Wires inside an outdoor resistor cabinet must stay where they are led, away from hot metal and moving parts. This part is the anchor for one cable tie.

- It sits on flat stainless sheet, 1.5 or 2 mm thick: walls, door, floor and the back of a door jamb.
- The bundle is 6 to 10 mm in diameter and runs straight over the anchor. A stainless steel tie goes under the anchor and round the bundle.
- The sheet is the cabinet's outer skin. It must stay free of holes, to keep rain out.
- After an electrical fault the air inside may pass 120 °C for some minutes. Normal range is -40 to +40 °C outside.
- Wire insulation is soft silicone and must not meet a sharp edge.
- Eleven per cabinet, 2,200 a year.

Glued plastic bases could let go in air above 120 °C, and screws would pierce the skin. A small bridge of stainless 304, welded by its feet, avoids both and is the same metal as the sheet under it.

It is a strip 8 mm wide and 1 mm thick, laser cut and formed over a mandrel. The bridge stands 5 mm high and leaves a tunnel 9 mm wide and 4 mm high for the tie. The tunnel runs across the bundle, so the tie closes round both bridge and wires in one loop.

The feet reach out along the bundle to 32 mm overall. That leaves about 9.5 mm of flat on each side, where the weld can be reached beside the bridge.

The bundle rests on the bridge's top, whose bends are rounded. The pieces are tumbled, as a laser-cut edge would wear into silicone.

The part in OpenSCAD (millimetres):

```openscad
// Tie saddle. A bridge along x on two welded feet.

$fn = 96;

// welded bridges for stainless cable ties
SADDLE_L = 32;
SADDLE_W = 8;
SADDLE_H = 5;
SADDLE_T = 1;
SADDLE_SPAN = 10;

function heading(a, b) = atan2(b.y - a.y, b.x - a.x);
function normal(angle) = [-sin(angle), cos(angle)];

// The bend at corner b, as points at a distance off from the mid-line.
function bend(a, b, c, radius, off) =
    let (
        way = heading(a, b),
        turn = atan2(cross(b - a, c - b), (b - a) * (c - b)),
        side = sign(turn),
        setback = radius * tan(abs(turn) / 2),
        centre = b - setback * [cos(way), sin(way)] + side * radius * normal(way),
        steps = ceil($fn * abs(turn) / 360)
    )
    [for (k = [0:steps]) centre + (off - side * radius) * normal(way + turn * k / steps)];

// One skin of the sheet, at a distance off from the mid-line.
function skin(points, radius, off) =
    let (n = len(points))
    concat(
        [points[0] + off * normal(heading(points[0], points[1]))],
        [for (i = [1:n - 2])
            each bend(points[i - 1], points[i], points[i + 1], radius, off)],
        [points[n - 1] + off * normal(heading(points[n - 2], points[n - 1]))]
    );

// The section of a sheet t thick along a mid-line; bends have an inside radius of t.
module folded(points, t) {
    radius = 1.5 * t;
    back = skin(points, radius, -t / 2);
    polygon(concat(
        skin(points, radius, t / 2),
        [for (i = [len(back) - 1:-1:0]) back[i]]
    ));
}

m = SADDLE_T / 2;
half = [[SADDLE_L / 2, m], [SADDLE_SPAN / 2, m], [SADDLE_SPAN / 2, SADDLE_H - m]];

module bridge() {
    rotate([90, 0, 0])
        linear_extrude(height = SADDLE_W, center = true)
            folded(concat(half, [for (i = [2:-1:0]) [-half[i].x, half[i].y]]), SADDLE_T);
}

bridge();
```
